- The turning end cap of a drone's outrunner motor: joins magnet ring, shaft and propeller.
- Datum: motor axis; z = 0 at the magnet ring's end, positive toward the propeller.
- Magnet ring: steel, 104 mm bore, 108 mm outside, glued to the bell. Its magnets begin at z = -3.
- Fixed windings reach z = -0.5, out to radius 47.
- Shaft: 12 mm, and 12.04 mm where it is pressed into the bell. A 15.5 mm spacer ends at z = 8.5, and the shaft's 16 mm head rests at z = 16.5.
- Propeller hub: seated at z = 16.5, four M4 screws on a 31 mm circle. Two 5 mm bolts at radius 34 reach down to z = 10.7.
- Load: 150 N thrust, 7.2 N m, 3,400 rpm.
- The windings lose about 160 W, which air must carry off. Half the motors hang upside down in the rain.
- 400 a year.

Everything about the bell is round and must run true, so it is turned from 7075-T6, which also keeps its M4 threads through many propeller changes.

A spigot 2.5 mm deep centres the magnet ring. A 44 mm boss, 8 mm thick, holds the shaft and gives the hub's screws their full thread. Four 9 mm holes between them save weight.

The roof between boss and rim is 1.5 mm thick at its inner edge. It falls 4 mm outward, which leaves the propeller's bolts about 1.7 mm. Six slots, 7 x 20 mm, fling out the cooling air, and let water out of a hanging motor as it turns. The metal between them is 120 mm long in all: 7.2 N m at radius 38.5 is 187 N, or 1 MPa.

At rest, a hanging motor does not drain fully. Its roof is then lowest inside radius 25, and the slots begin only at radius 35, so up to 1.6 mm of water stays there. The four 9 mm holes, which the hub closes, stay full too. This water lies 7 mm clear of the windings, and is flung out when the rotor next turns.

CAD program (build123d, mm):

```python
"""Motor bell. Its slots fling out the air that comes through base and windings; on a hanging motor they also let the rain out as it turns.
Here the magnet ring's end, the brief's z = 0, lies at z = 57.5."""

from math import cos, radians, sin
from build123d import *

PITCH = {2.5: 0.45, 3: 0.5, 4: 0.7, 5: 0.8, 6: 1}  # ISO metric coarse
LEAD_IN = 0.6
MOTOR_D = 108
BEARING = (12, 24, 6)  # 6901
RING_Z, RING_BORE = (35.5, 57.5), 104
BELL_ROOF, BELL_TOP, BELL_FALL, BOSS_D, BOSS_TOP = 66, 67.5, 4, 44, 74  # the roof falls toward the rim
BELL_VENTS, BELL_VENT = 6, (38.5, 7, 10)  # radius, width, half angle
BOSS_POCKET_D = 9
HUB_PCD = 31
HUB_SCREWS = [(HUB_PCD / 2 * cos(radians(a)), HUB_PCD / 2 * sin(radians(a))) for a in range(0, 360, 90)]
Z = Vector(0, 0, 1)
CUT = Mode.SUBTRACT


def at_z(z):
    return Plane.XY.offset(z)


def outline(points, plane=Plane.XY):
    """A closed outline; a third number rounds that corner."""
    with BuildSketch(plane) as sketch:
        Polygon(*[p[:2] for p in points], align=None)
        for p in points:
            if len(p) > 2:
                fillet(sketch.vertices().sort_by_distance((p[0], p[1], 0))[0], p[2])
    return sketch.sketch


def bosses(points, along, d, length, mode=Mode.ADD):
    add([Solid.make_cylinder(d / 2, length, Plane(p, z_dir=along)) for p in points], mode=mode)


def holes(points, along, d, depth):
    bosses(points, along, d, depth, CUT)


def drilled(table):
    """Holes from a table. A tapped one has its major diameter over the thread, and its core below."""
    for h in table:
        holes([h["at"]], h["along"], h["d"], h["depth"])
        if "tap" in h:
            holes([h["at"]], h["along"], h["tap"], h["tap_depth"])


def tapped(at, along, d, depth, through=False):
    return dict(at=tuple(at), along=tuple(along), d=round(d - PITCH[d], 2), depth=depth + (0 if through else 3 * PITCH[d]), tap=d, tap_depth=depth)


def plain(at, along, d, depth):
    return dict(at=tuple(at), along=tuple(along), d=d, depth=depth)


def turn_z(profile, mode=Mode.ADD):
    """Revolves (r, z) points about z."""
    revolve(outline(profile, Plane.XZ), Axis.Z, mode=mode)


def point(place, *p):
    return tuple((place * Pos(*p)).position)


BELL_LIP, BELL_SPIGOT_R = RING_Z[1] - 2.5, RING_BORE / 2 - 0.04
BELL_UNDER = [(BEARING[0] / 2, BELL_ROOF), (BOSS_D / 2 + 3, BELL_ROOF), (RING_BORE / 2 - 1.5, BELL_ROOF - BELL_FALL), (RING_BORE / 2 - 1.5, BELL_LIP),
              (BELL_SPIGOT_R - 0.3, BELL_LIP), (BELL_SPIGOT_R, BELL_LIP + 0.3), (BELL_SPIGOT_R, RING_Z[1]), (MOTOR_D / 2, RING_Z[1])]
BELL_OVER = [(MOTOR_D / 2, BELL_TOP - BELL_FALL - 1.2), (MOTOR_D / 2 - 1.2, BELL_TOP - BELL_FALL), (BOSS_D / 2 + 3, BELL_TOP), (BOSS_D / 2, BELL_TOP + 3),
             (BOSS_D / 2, BOSS_TOP)]
BELL_MOUTH = [(BEARING[0] / 2 + LEAD_IN, BOSS_TOP), (BEARING[0] / 2, BOSS_TOP - LEAD_IN)]
BELL_HOLES = [*(tapped((x, y, BOSS_TOP), -Z, 4, BOSS_TOP - BELL_ROOF, True) for x, y in HUB_SCREWS),
              *(plain(point(Rot(0, 0, 45), x, y, BOSS_TOP), -Z, BOSS_POCKET_D, BOSS_TOP - BELL_ROOF) for x, y in HUB_SCREWS)]

r, width, half = BELL_VENT
with BuildPart() as bell:
    turn_z([*BELL_UNDER, *BELL_OVER, *BELL_MOUTH])
    with BuildSketch(at_z(RING_Z[1])):
        for k in range(BELL_VENTS):
            middle = 360 * (k + 0.5) / BELL_VENTS
            SlotArc(Edge.make_circle(r, start_angle=middle - half, end_angle=middle + half), width)
    extrude(amount=BELL_TOP - RING_Z[1], mode=CUT)
    drilled(BELL_HOLES)

result = bell.part
```
